A camera cradle tilts between a motor on one side and a plain bearing point on the other. I need the pivot for the plain side. Measure outward from the cheek's outer face, on the tilt axis.

The cheek is 3 mm sheet with a 10 mm centring hole and three M3 clearance holes on a 17 mm circle. The fork arm's inner face is at 9 and its outer face at 23. A 6800 bearing (10 x 19 x 5) sits flush with the outer face, behind a 17 mm eye. A washer and an M4 screw hold its inner ring from outside.

A 3 x 12 mm pin at radius 14.5, opposite one of the three M3 holes, must stand out into a groove in the arm, 3.5 deep, as the tilt's end stop. The motor drives it there with up to 0.38 N m. The bearing carries about 10 N. Dry, dusty air; 150 a year.

Pilot, flange and journal must share one axis, so the hub is turned from 6061-T6, then drilled in a jig and anodised.

A 9.97 mm pilot, 3 long, centres it in the cheek. The flange is 8 thick and leaves 1 mm to the arm. It is 40 across, which leaves 4 mm of metal outside the stop pin. The pin is pressed through the flange and stands 4 out, so 3 of it runs in the groove. At 0.38 N m it takes 26 N.

The neck is 12.6 across. It gives the bearing's inner ring a shoulder, clears the 17 mm eye by 2.2 all round, and stays inside the three M3 threads, which begin at 14 across.

The 10 mm journal starts at 18 and ends at 22.8. That is 0.2 short of the bearing's face, so the washer clamps the ring and not the hub. The M4 thread is 10 deep.

The part in CadQuery (millimetres):

```python
"""Idler hub."""

import math
import cadquery as cq

DOWEL = 3
PRESS_FIT = -0.02
IDLER_THREAD = 10
EDGE = 0.4
GM_BELL_PCD = 17
GM_BELL_PILOT = (10, 3)
PILOT_PLAY = 0.03
TILT_PIN_R = 14.5
FORK_T = 14
FORK_LEFT = -116
TILT_BEARING = (10, 19, 5)
IDLER_D, IDLER_T, IDLER_NECK = 40, 8, 12.6
CHEEK_T = 3
CHEEK_LEFT = -104


def polar(r, angle, origin=(0, 0)):
    return (origin[0] + r * math.cos(math.radians(angle)), origin[1] + r * math.sin(math.radians(angle)))


GM_BELL_SCREWS = [polar(GM_BELL_PCD / 2, 90 + 120 * k) for k in range(3)]
IDLER_SCREWS = [(y, x) for x, y in GM_BELL_SCREWS]
IDLER_SEAT = CHEEK_LEFT - CHEEK_T - FORK_LEFT + FORK_T - TILT_BEARING[2]
IDLER_END = IDLER_SEAT + TILT_BEARING[2] - 0.2

hub = (
    cq.Workplane("XY")
    .circle(IDLER_D / 2)
    .extrude(IDLER_T)
    .edges("%CIRCLE")
    .chamfer(EDGE)
    .faces(">Z")
    .workplane()
    .circle(IDLER_NECK / 2)
    .extrude(IDLER_SEAT - IDLER_T)
    .faces(">Z")
    .workplane()
    .circle(TILT_BEARING[0] / 2)
    .extrude(IDLER_END - IDLER_SEAT)
    .faces(">Z")
    .edges()
    .chamfer(EDGE)
    .faces("<Z")
    .workplane()
    .circle((GM_BELL_PILOT[0] - PILOT_PLAY) / 2)
    .extrude(GM_BELL_PILOT[1])
    .faces("<Z")
    .edges()
    .chamfer(EDGE)
)

hub = (
    hub.faces(">Z")
    .workplane(origin=(0, 0, 0))
    .pushPoints([(-TILT_PIN_R, 0)])
    .hole(DOWEL + PRESS_FIT)
    .faces(">Z")
    .workplane(origin=(0, 0, 0))
    .pushPoints(IDLER_SCREWS)
    .hole(3)
    .faces(">Z")
    .workplane(origin=(0, 0, 0))
    .hole(4, IDLER_THREAD)
)

result = hub
```
